The connector panel on a robot's base must keep grit and oil mist out of the housing behind it. Please design the seal between the two.

Measure from the middle of the housing's lower edge. The open face is 340 wide and 339.7 high. Its frame has lips 28 wide along the bottom and the top, and the bare edges of 6 mm plates at the two ends. Six M5 screws sit at -145, 0 and 145 across, 15 and 324.7 up. They enter nuts whose heads are 10 across and stand 2 proud of the lips; the flat panel bears on those heads. On one side, the tips of M5 screws stand 1.8 out of the panel's back, 149 across, at 65 and 185 up.

Fitters open the panel for service. Temperature is 10 to 40 °C. We need 2,000 a year.

The nut heads fix the gap at 2 mm, whatever the screws' torque. A soft sheet 3 mm thick is then squeezed by a third. I choose closed-cell nitrile foam: it yields that far under six small screws, and does not soak up oil mist. The rubber matters as much as the cells: EPDM foam would swell in the oil.

The gasket is one flat ring, die-cut from sheet, so there is no joint to leak. It follows the housing's outline, with corners of 5 mm radius. Along the bottom and the top it is 28 wide, like the lips. At the ends it is 12 wide, twice the plate edge it lies on, so it still covers that edge if it is laid a little askew. Its inner edge is then 158 from the middle and clears the screw tips by 6.5 mm.

The six holes are 11 across. They pass the 10 mm heads with 0.5 all round, so no foam is caught under the panel's bearing points. At least 7 mm of foam is left beside each hole.

CAD program (FreeCAD, mm):

```python
"""Panel gasket."""

import math
import FreeCAD as App
import Part
from FreeCAD import Vector


def grid(us, vs):
    return tuple((u, v) for u in us for v in vs)


HOUSING_W, HOUSING_Z, HOUSING_SLOPE = 340, (40, 355), 22
HOUSING_LIP = 28
HOUSING_SIDE_T = 6
PANEL_H = (HOUSING_Z[1] - HOUSING_Z[0]) / math.cos(math.radians(HOUSING_SLOPE))
PANEL_GASKET_T = 3
LIP_HOLES = grid([-145, 0, 145], [15, PANEL_H - 15])


def oblong(u0, u1, v0, v1, height, radius):
    """A plate with rounded corners."""
    plate = Part.makeBox(u1 - u0, v1 - v0, height, Vector(u0, v0, 0))
    corners = [e for e in plate.Edges if e.BoundBox.ZLength > height / 2]
    return plate.makeFillet(radius, corners)


half, rim = HOUSING_W / 2, 2 * HOUSING_SIDE_T
gasket = oblong(-half, half, 0, PANEL_H, PANEL_GASKET_T, 5)
window = oblong(rim - half, half - rim, HOUSING_LIP, PANEL_H - HOUSING_LIP, PANEL_GASKET_T, 5)
holes = [Part.makeCylinder(11 / 2, PANEL_GASKET_T + 2, Vector(x, y, -1)) for x, y in LIP_HOLES]
gasket = gasket.cut([window, *holes])

result = gasket
Part.show(result)
```
